We need a guard for the front of a welding robot's turret, to keep spatter off a rubber buffer. It lies on a flat sloping seat, 89 mm high, between two walls 164 apart. Datum: the middle of the seat's lower edge. The seat has two M6 tapped holes, 22 up, at 6 and 46 to the right. A rubber stop block, 64 by 38, is bolted through your part into the same holes and takes the arm's blows. The buffer is 30 across, centred 32 to the right and 30 behind the seat's plane, and it reaches 107 up. At the end of its travel a lever with a rod's eye, together spanning 20 left to 43 right, comes down onto it. In the seat's plane they reach down to 119, and 12 lower if the buffer is squeezed hard. Yearly need: 800.

A flat sheet is enough, because the stop block presses the plate straight onto the solid seat and its blows never bend it. I cut it by laser from 2 mm S235 and paint it.

It is 160 mm wide, which leaves 2 mm to each wall, and 120 high. It starts 1 mm above the seat's lower edge and ends at 121, so it covers all but the buffer's top millimetre from the front. The lever needs a way through the top edge. A notch from 24 left to 47 right gives 4 mm on each side, and its floor at 106 stays below the lowest squeezed position of 107.

Two 6.6 mm holes match the seat's threads, so the stop block's own screws hold the plate and it needs no others.

The part in OpenSCAD (millimetres):

```openscad
// Front plate.

$fn = 96;

CLEAR_6 = 6.6;
FRONT_W = 160;
FRONT_L = 120;
FRONT_T = 2;
PAD_X = 26;
PAD_Y = 22;
PAD_HOLES = 40;
CRANK_X = 21;
CRANK_T = 22;
ROD_W = 40;

PAD_SCREWS = [for (way = [-1, 1]) [PAD_X + way * PAD_HOLES / 2, PAD_Y]];
CRANK_FACE = CRANK_X + CRANK_T;

module oblong(x0, x1, y0, y1, r) {
    translate([x0 + r, y0 + r])
        offset(r = r)
            square([x1 - x0 - 2 * r, y1 - y0 - 2 * r]);
}

// A flat plate with round corners; holes of diameter d at spots.
module plate(w, h, d, spots, r = 4, y = 0) {
    difference() {
        oblong(-w / 2, w / 2, y - h / 2, y + h / 2, r);
        for (spot = spots)
            translate(spot)
                circle(d = d);
    }
}

// lets crank and rod reach their buffer
module front_notch() {
    oblong(-ROD_W / 2 - 4, CRANK_FACE + 4, FRONT_L - 14, FRONT_L + 20, 5);
}

linear_extrude(height = FRONT_T)
    difference() {
        plate(FRONT_W, FRONT_L, CLEAR_6, PAD_SCREWS, y = FRONT_L / 2 + 1);
        front_notch();
    }
```
